- Carries a motor's power socket above its housing and shelters the joints beneath.
- Datum: the socket's axis, on the housing's flat top.
- Socket: 38.1 mm square flange, four 3 mm screws at 29.4 mm pitch, barrel 28.6 mm. Barrel and solder cups reach 11 mm below the flange.
- Housing: matching M3 threads at 29.4 mm pitch, tapped through the wall into the motor; a 9 mm wire hole 10.5 mm to the rear; an earth terminal 4.5 mm aside and 1 mm to the rear, 6 mm high.
- Four cores, 2.2 mm thick, each with some 50 mm to spare, must coil between cups and housing.
- Room: cooling grooves start 26.5 mm to each side; the housing ends 24.5 mm to the rear.
- A 1 mm gasket below, to be squeezed to 0.8 mm, and another under the socket. IP65.
- The box must be earthed. 10,000 a year.

A hollow metal box with one open side suits pressure die casting in A380, and metal can be earthed.

The box is 24.5 mm high, which leaves about 15 mm between solder cups and housing for the coiled cores. Its top is 38.4 mm square, to match the socket. It spreads to 39.4 × 41.3 mm at the foot, so the sides carry their own draft and still clear grooves and housing end. Walls are 2.2 mm at the foot.

Long screws run from socket to housing through four corner bosses with 3.4 mm holes, so one set of screws clamps socket, box and both gaskets. Their heads are out in the wet and their threads open into the motor, so they must be set in thread locker, which seals the threads; without it the motor misses IP65. The bosses join the walls. The round opening is 29.4 mm at the roof and widens downward to leave the core.

Two small feet, 11 × 1.6 mm, stand 0.8 mm below the rim inside the gasket. They stop the box at the right squeeze and earth it through the housing, provided that both are kept free of paint there.

The part in CadQuery (millimetres):

```python
"""Connector box 130.

The origin is on the socket's axis. z = 0 is the box's rim, 0.8 above the housing's top; y points to the motor's flange.
"""

import math
import cadquery as cq

CLEAR = 3.4
DRAFT_IN = 3
DRAFT_DEEP = 1
GASKET_FITTED = 0.8
STOP_W, STOP_DEEP, GASKET_RIM = 11, 1.6, 2.4  # a connector box's two feet, inside its gasket

# foot, top: half widths; front, rear: the foot's ends from the socket's axis, to which box_section adds 0.3 at the rear
high, foot, top, front, rear, wall, corner = 24.5, 19.7, 19.2, 20.5, 20.5, 2.2, 2.5
pitch, barrel = 29.4, 28.6  # MIL-DTL-5015 box mount


def slope(depth, draft):
    return depth * math.tan(math.radians(draft))


def rounded(points, width, height, r):
    """Rectangles with rounded corners, centred on the points."""
    return cq.Sketch().push(points).rect(width, height).reset().vertices().fillet(r)


def box_section(z, inset=0):
    """The box's outline at height z."""
    half, fore, back = (end + (top - end) * z / high - inset for end in (foot, front, rear + 0.3))
    section = rounded([(0, (fore - back) / 2)], 2 * half, fore + back, max(corner - inset, 1.5))
    return section.moved(cq.Location(cq.Vector(0, 0, z)))


# The two feet stand on bare metal: they earth the box, and set the gasket's squeeze.
inset = GASKET_RIM + 0.3 + STOP_DEEP / 2
box_stops = [(0, front - inset), (0, inset - rear)]

# each is tied to the walls beside it
boss_at = pitch / 2 + 5
bosses = (
    cq.Workplane("back", origin=(0, 0, high))
    .placeSketch(
        rounded(
            [(x, y) for x in (-boss_at, boss_at) for y in (-boss_at, boss_at)],
            CLEAR + 14.4,
            CLEAR + 14.4,
            CLEAR / 2 + 2.2,
        )
    )
    .extrude(high + 1, taper=DRAFT_DEEP)
)

# a rib over each stop
ribs = (
    cq.Workplane("back", origin=(0, 0, high))
    .placeSketch(
        rounded([(0, y + math.copysign(3, y)) for _, y in box_stops], STOP_W + 2, STOP_DEEP + 7.6, 1.5)
    )
    .extrude(high + 1, taper=DRAFT_DEEP)
)

bore = (
    cq.Workplane("XY")
    .circle(barrel / 2 + 0.4 + slope(high, DRAFT_DEEP))
    .extrude(high, taper=DRAFT_DEEP)
)

room = (
    cq.Workplane("XY")
    .placeSketch(box_section(0, wall), box_section(high - wall, wall + 0.3))
    .loft()
    .cut(bosses)
    .cut(ribs)
    .union(bore)
)

stops = (
    cq.Workplane("back")
    .placeSketch(rounded(box_stops, STOP_W, STOP_DEEP, 0.6))
    .extrude(GASKET_FITTED, taper=DRAFT_IN)
)

casting = (
    cq.Workplane("XY")
    .placeSketch(box_section(0), box_section(high))
    .loft()
    .faces(">Z")
    .edges()
    .fillet(1)
    .cut(room)
    .union(stops)
)

box_holes = (
    cq.Workplane("XY", origin=(0, 0, -1))
    .rarray(pitch, pitch, 2, 2)
    .circle(CLEAR / 2)
    .extrude(high + 2)
)

result = casting.cut(box_holes)
```
